A toy rover has a claw arm on its left flank that a child poses by hand. It only has to hold its own weight. Datum: the shoulder axis; x outward from the rover's middle plane, in mm.

- Axle: a stub fixed on the rover's shell, whose face is at x 14. It is 4.4 across to x 22.5, then a seat 3.04 across to x 23.8 that carries an O-ring 3 × 1. The ring must brake the arm. A 1.1 hole through the stub lets the air out of a closed sleeve.
- Stops: two fixed keys beside the stub, radius 4.7, from x 13.7 to 18.4. Seen from the left, with 0 degrees rearward and 90 up, they fill −25 to 15 and 190 to 230 degrees. The arm must swing from 15 degrees below level to 100 above.
- A fairing laps over the shoulder and keeps the arm on. Its hollow fits a ball of radius 6.7 centred at x 19, with 0.3 to spare.
- Reach at least 40 forward, with a claw at the end.
- White; 100,000 a year.

Holding a pose is the main task. The sleeve's bore narrows from 4.66 mm at its mouth to 4.56 mm at the O-ring's end, which leaves the O-ring 0.76 mm beside its seat, so the 1 mm cord is squeezed by a quarter. An ABS arm of at most 2 g with its weight at most 25 mm out pulls with only 0.5 mN m; the ring should hold well above that, which a test must confirm.

A 60 degree lug on the sleeve runs between the keys. The free arc from 15 to 190 degrees is 175, and 175 − 60 = 115 degrees of swing. With the arm level the lug points to 145 degrees, which puts the ends at −15 and +100.

The shoulder is a 6.7 mm ball, as the fairing wants, with a smaller chin ahead of and below it. From there a stepped rod runs 3 mm below the axis to a rigid claw, whose tip is 45 mm from the shoulder. Ball and rod are cored from the inner side, out of sight, so that the thick sections sink less. Short lumps at neck, wrist and claw stay solid, 3.6 to nearly 4 mm thick beside walls of 1 to 2 mm; they may still sink, which the first mouldings must show.

CAD program (CadQuery, mm):

```python
"""Arm left."""

from math import cos, radians, sin, tan
import cadquery as cq

DRAFT = 1.0
PLAY = 0.2  # a running fit
LEAD = 0.3  # lead-in chamfer


def toward(start, length, angle):
    """The point that lies a length from start, at an angle from the first axis."""
    return start[0] + length * cos(radians(angle)), start[1] + length * sin(radians(angle))


PANEL_X = 14
SKIRT_X, ARM_X = 18.8, 22
BALL_R, ARM_DROP, WRIST = 6.7, 3, 35
ARM_STEPS = [(2.2, 9.7), (3.3, 21.5), (2.85, 23.3), (2.15, 31.2), (2.3, WRIST)]  # radius, and how far from the pivot it ends
ROOT_R, ROOT_END, CHIN_R, CHIN_AT = 2.7, 8.4, 5, 3.3
CLAW = [(WRIST - 0.6, 1.4), (36.8, 5), (43.2, 5), (45.3, 1.7), (44.5, 1.2), (42.4, 3), (39.1, 2.5)]
CLAW_THROAT, CLAW_THICK = 38.4, 3.6
ARM_POCKETS = [(4.9, 7.2, 2.8), (11, 14.4, 3.6), (15.4, 18.6, 3.6), (19.6, 22.3, 3.2), (23.6, 25.2, 2), (26.2, 30.2, 2)]  # from, to, width
STUB_D, STUB_END, SLEEVE_R = 4.4, 22.5, 3.6  # the shell's stub axle, and the arm's sleeve on it
RING_ROOM = 1.4
KEY_R = 4.7
LUG_ARC = 60
LUG_WAY = 145


def side(x, at=(0, 0)):
    """Seen from the left: (y, z)."""
    return cq.Plane(origin=(x, *at), xDir=(0, 1, 0), normal=(1, 0, 0))


def front(y, at=(0, 0)):
    """Seen from the front: (x, z). Its normal points forward."""
    return cq.Plane(origin=(at[0], y, at[1]), xDir=(1, 0, 0), normal=(0, -1, 0))


def flat(x):
    """Seen from the left, along the arm: (-y, -z)."""
    return cq.Plane(origin=(x, 0, -ARM_DROP), xDir=(0, -1, 0), normal=(1, 0, 0))


def outline(plane, points):
    return cq.Workplane(plane).polyline(points).close()


def sector(plane, inner, outer, arc, middle):
    a, b, c = [toward((0, 0), inner, middle + k * arc / 2) for k in (-1, 0, 1)]
    d, e, f = [toward((0, 0), outer, middle + k * arc / 2) for k in (1, 0, -1)]
    return cq.Workplane(plane).moveTo(*a).threePointArc(b, c).lineTo(*d).threePointArc(e, f).close().val()


def spun(plane, profile):
    """A profile of (radius, height) revolved about the plane's normal."""
    upright = cq.Plane(origin=plane.origin, xDir=plane.xDir, normal=-plane.yDir)
    return outline(upright, profile).revolve(360, (0, 0, 0), (0, 1, 0))


BALL_X = SKIRT_X + 0.2


def dome(r, skirt):
    return (
        cq.Workplane("XY")
        .moveTo(BALL_X + r, 0)
        .threePointArc(toward((BALL_X, 0), r, 45), (BALL_X, r))
        .lineTo(skirt, r)
        .lineTo(skirt, 0)
        .close()
        .revolve(360, (0, 0, 0), (1, 0, 0))
    )


def shoulder(less, skirt):
    """The ball about the pivot, and the chin below and ahead of it."""
    chin = dome(CHIN_R - less, skirt).translate((0, -CHIN_AT, -ARM_DROP))
    return dome(BALL_R - less, skirt).union(chin)


def make_arm_left():
    """About its pivot, pointing level along -y."""
    along = front(0, (ARM_X, -ARM_DROP))
    claw_in, claw_out = ARM_X - CLAW_THICK / 2, ARM_X + CLAW_THICK / 2
    arm = shoulder(0, SKIRT_X)

    # A sunken tongue on the ball
    tongue = outline(flat(ARM_X), [(8, 2.9), (2, 1.8), (0.8, 1), (0.8, -1.5), (4, -2.6), (8, -2.6)]).extrude(5)
    arm = arm.cut(tongue.cut(shoulder(0.45, SKIRT_X)))

    # Root, which runs out of the ball
    root = (
        cq.Workplane(front(-2.5, (ARM_X, -ARM_DROP)))
        .moveTo(0, -ROOT_R)
        .threePointArc((ROOT_R, 0), (0, ROOT_R))
        .lineTo(SKIRT_X - ARM_X, ROOT_R + 0.1)
        .lineTo(SKIRT_X - ARM_X, -ROOT_R - 0.1)
        .close()
        .extrude(ROOT_END - 2.5)
    )
    arm = arm.union(root)

    # Stepped rod
    profile, start = [(0, ROOT_END - 1)], ROOT_END - 1
    for r, end in ARM_STEPS:
        profile += [(r - 0.2, start), (r, start + 0.25), (r, end - 0.25), (r - 0.2, end - 0.05)]
        start = end
    arm = arm.union(spun(along, [*profile, (0, WRIST - 0.05)]))

    # Claw and wrist
    jaws = [*CLAW, (CLAW_THROAT, 0), *[(s, -n) for s, n in reversed(CLAW)]]
    middle = cq.Wire.makePolygon([flat(ARM_X).toWorldCoords(p) for p in jaws], close=True)
    rim = middle.offset2D(-CLAW_THICK / 2 * tan(radians(2)), "intersection")[0]
    for way in (-1, 1):
        half = cq.Solid.makeLoft([middle, rim.translate(cq.Vector(way * CLAW_THICK / 2, 0, 0))])
        arm = arm.union(cq.Workplane(obj=half))
    arm = arm.union(cq.Workplane(flat(ARM_X)).center(WRIST, 0).circle(4.2 / 2).extrude(2.4, both=True))
    seam = (WRIST + 2.2, CLAW_THROAT + 0.5)
    arm = arm.cut(
        cq.Workplane(flat(claw_out)).center(sum(seam) / 2, 0).rect(seam[1] - seam[0], 0.4).extrude(-0.3)
    )  # the seam between the jaws
    for x, way in ((claw_out, -1), (claw_in, 1)):
        arm = arm.cut(
            cq.Workplane(flat(x - way * 0.6))
            .center(WRIST, 0)
            .circle(2.3 / 2)
            .extrude(way * (0.5 if way < 0 else 2))
        )
        for n in (-1, 1):
            hollow = [(36.6, n * 1.7), (37.4, n * 4.1), (41.5, n * 4.1), (38.3, n * 3.1), (37.7, n * 1)]
            arm = arm.cut(outline(flat(x), hollow).extrude(way * 0.4))
    arm = arm.union(
        spun(side(claw_out + 0.1, (-WRIST, -ARM_DROP)), [(0, 0), (0.75, 0), (0.5, 0.3), (0, 0.45)])
    )  # a rivet's head in the wrist

    # Cored from the inner side
    for s0, s1, wide in ARM_POCKETS:
        arm = arm.cut(
            cq.Workplane(flat(SKIRT_X - 0.3))
            .center((s0 + s1) / 2, 0)
            .rect(s1 - s0, wide)
            .extrude(ARM_X - SKIRT_X + 0.3 + wide / 2 - 0.3, taper=DRAFT)
        )
    arm = arm.cut(shoulder(1.4, SKIRT_X - 1))

    # Sleeve, whose bore squeezes the friction ring by a quarter; and the lug that meets the keys
    r, floor = (STUB_D + PLAY) / 2, STUB_END + RING_ROOM
    arm = arm.union(spun(side(0), [(0, SKIRT_X), (SLEEVE_R - 0.1, SKIRT_X), (SLEEVE_R, floor), (0, floor + 0.6)]))
    rows = ((PANEL_X + PLAY, 0.04), (SKIRT_X, -0.04), (ARM_X + 1, -0.1))
    lug = cq.Solid.makeLoft(
        [sector(side(x), r + 0.45 + less, KEY_R + 0.1 - less, LUG_ARC - 30 * less, LUG_WAY) for x, less in rows],
        True,
    )
    arm = arm.union(cq.Workplane(obj=lug))
    return arm.cut(
        spun(side(0), [(0, SKIRT_X), (r + LEAD, SKIRT_X), (r + 0.03, SKIRT_X + LEAD), (r - 0.02, floor), (0, floor)])
    )


result = make_arm_left()
```
